The front cover of a driverless tug must come off in one piece to reach the battery. This bracket stays on the cover and joins it to the chassis.

Datum: the front face of the chassis' end plate, at the middle of its bolt pattern. The end plate reaches 325 to each side. Four M10 bolts come from behind it, at 300 to each side and 50 up and down; nobody can reach a nut in front. The plate has an opening of 120 × 90, centred 10 above the datum. A stop button in the middle of the cover reaches back into it.

The cover's flat inner face is 84 ahead at datum height and leans back toward its foot by 13.7 degrees. It spans more than 400 to each side. If the tug drives against an obstacle, it pushes with up to 8.5 kN. Road spray; 100 a year.

The bolts come from behind and no nut can be held, so the bracket carries the threads itself. That sets 10 mm plate: M10 then has a full diameter of thread.

One blank of S235 is laser cut, folded into a U and tapped. The back is 690 mm wide and 150 high. Two legs run forward to the cover, 103 mm long at the top and 66 at the bottom, so that their cut edges lie along its slope for welding.

Against an obstacle in the middle each leg passes on 4.25 kN, but a post ahead of one leg puts all 8.5 kN on it. The leg's middle stands 20 mm outside the line where the fold leaves the end plate, which then bends the back with 170 N m: about 68 MPa over 150 × 10 mm, where S235 yields at 235. Legs this far apart also keep the wide cover from twisting.

The folds have a 15 mm inside radius, since thick plate cracks in tight bends. A 120 × 90 window repeats the chassis' opening for the stop button and its cable.

The model, in FreeCAD:

```python
"""Nose bracket.

Points are (x, u, w): x to the left, u back and w up. The brief's datum lies at (0, 120, -120).
"""

import math
import FreeCAD as App
import Part
from FreeCAD import Vector

RAIL_FRONT = 130
FRONT_PLATE_T = 10
NOSE_LINE = ((7, -2), (58, -212), (222, -412))
NOSE_BRACKET_T = 10


def grid(dx, dy, about=(0, 0)):
    return [(about[0] + i * dx / 2, about[1] + j * dy / 2) for i in (1, -1) for j in (-1, 1)]


def drill(shape, u, points, d, depth):
    """Holes through the sheet, back from u."""
    holes = [Part.makeCylinder(d / 2, depth + 2, Vector(x, u - 1, w), Vector(0, 1, 0)) for x, w in points]
    return shape.cut(Part.makeCompound(holes))


def window(shape, u, at, w, h, r, depth):
    box = Part.makeBox(w, depth + 2, h, Vector(at[0] - w / 2, u - 1, at[1] - h / 2))
    corners = [e for e in box.Edges if e.BoundBox.YLength > depth]
    return shape.cut(box.makeFillet(r, corners))


def folded(x, u, low, high, t, r):
    """Sheet of thickness t, folded with inside radius r into a U that is open to the front.
    Its outside faces lie at -x, x and u; the legs reach forward to u = 0."""
    cx, cu = x - r - t, u - r - t  # centre of the fold

    def line(a, b):
        return Part.makeLine(Vector(*a, low), Vector(*b, low))

    def fold(side, radius):
        points = [
            Vector(side * (cx + radius * math.cos(a)), cu + radius * math.sin(a), low)
            for a in (0, math.pi / 4, math.pi / 2)
        ]
        return Part.Arc(*points).toShape()

    profile = Part.Wire([
        line((x, 0), (x, cu)),
        fold(1, r + t),
        line((cx, u), (-cx, u)),
        fold(-1, r + t),
        line((-x, cu), (-x, 0)),
        line((-x, 0), (-x + t, 0)),
        line((-x + t, 0), (-x + t, cu)),
        fold(-1, r),
        line((-cx, u - t), (cx, u - t)),
        fold(1, r),
        line((x - t, cu), (x - t, 0)),
        line((x - t, 0), (x, 0)),
    ])
    return Part.Face(profile).extrude(Vector(0, 0, high - low))


NOSE_BOLTS = grid(600, 100, (0, -120))


def on_nose(w):
    (u0, w0), (u1, w1) = NOSE_LINE[:2]
    return u0 + (w - w0) * (u1 - u0) / (w1 - w0)


t, x, u, low, high = NOSE_BRACKET_T, 345, RAIL_FRONT - FRONT_PLATE_T, -195, -45
part = folded(x, u, low, high, t, 15)

# The legs end on the nose line
bottom, top = low - 10, high + 10
front = Part.makePolygon([
    Vector(-x - 10, -10, bottom),
    Vector(-x - 10, on_nose(bottom), bottom),
    Vector(-x - 10, on_nose(top), top),
    Vector(-x - 10, -10, top),
    Vector(-x - 10, -10, bottom),
])
part = part.cut(Part.Face(front).extrude(Vector(2 * x + 20, 0, 0)))

part = drill(part, u - t, NOSE_BOLTS, 10, t)
part = window(part, u - t, (0, -110), 120, 90, 10, t)

result = part
Part.show(result)
```
